Every control surface of the glider hangs on three or four of these, 57 a year. The bracket stands on a 4 mm plywood spar and reaches back to the hinge axis, 24 mm behind the spar's rear face. In front of the spar sits a plastic block, 22 mm long and 16 mm wide, that can be shaped to hold it. A tool reaches the block only from below.

At the axis a 3 mm pin turns in a wrapped bush, 4.5 mm outside and 3 mm long. The surface's nose has a slot 6 mm wide there, and its rib leaves 6.2 mm free behind the axis. Surfaces turn up to 40°. The load is 250 N at the pin, in any direction across the axis. Surfaces must come off in the field, and brackets live outdoors.

The bracket must be narrow at the hinge, broad at the spar and easy to release. I cut its plan shape from 8 mm 6061 plate by laser: blade, foot and tongue in one flat outline, with no bend or weld.

The blade is 3 mm wide, to match the bush. With 250 N acting vertically, 21 mm from the foot, it sees 5.3 N m on 32 mm³, or 164 MPa. It ends 4 mm behind the axis, so its corner swings on 5.7 mm and clears the rib.

The 26 mm wide foot squares the bracket on the spar. An 8 mm tongue, 22 mm long, passes through into the block. A single M3 thread in it takes a screw from below, so one screw frees one hinge. Chamfers on the tongue's end help it in. The bush seat is reamed across the blade, and black anodising protects the whole.

The model, in OpenSCAD:

```openscad
/*
Hinge bracket. Its tongue passes through the rear spar into the hinge block, where one screw holds it.
The origin lies on the hinge axis, in the middle of the blade; x points forward to the spar, whose rear face is at x = 24, and z up.
*/

$fn = 96;
eps = 0.01;

LEAD_IN = 0.5;
HINGE_REACH = 24;
BRACKET_FOOT = [26, 3];
BRACKET_BLADE = 3;
BRACKET_HEIGHT = 8;
BRACKET_TONGUE = [8, 22];
HINGE_SCREW_X = 39;
HINGE_BUSH = 4.5;

// A through hole along z about its middle, with a lead-in at each mouth.
module bore(d, length) {
    mouth = d / 2 + LEAD_IN + eps;
    end = length / 2 + eps;
    neck = length / 2 - LEAD_IN;
    rotate_extrude()
        polygon([
            [0, -end], [mouth, -end], [d / 2, -neck],
            [d / 2, neck], [mouth, end], [0, end]
        ]);
}

module tongue() {
    w = BRACKET_TONGUE[0] / 2;
    l = BRACKET_TONGUE[1];
    c = 2 * LEAD_IN;
    polygon([[0, -w], [l - c, -w], [l, c - w], [l, w - c], [l - c, w], [0, w]]);
}

module bracket() {
    difference() {
        linear_extrude(BRACKET_HEIGHT, center = true) {
            translate([-BRACKET_HEIGHT / 2, -BRACKET_BLADE / 2])
                square([BRACKET_HEIGHT / 2 + HINGE_REACH, BRACKET_BLADE]);
            translate([HINGE_REACH - BRACKET_FOOT[1], -BRACKET_FOOT[0] / 2])
                square([BRACKET_FOOT[1], BRACKET_FOOT[0]]);
            translate([HINGE_REACH, 0])
                tongue();
        }
        rotate([-90, 0, 0])
            bore(HINGE_BUSH, BRACKET_BLADE);
        translate([HINGE_SCREW_X, 0, 0])
            cylinder(r = 1.5, h = BRACKET_HEIGHT + 2 * eps, center = true);
    }
}

bracket();
```
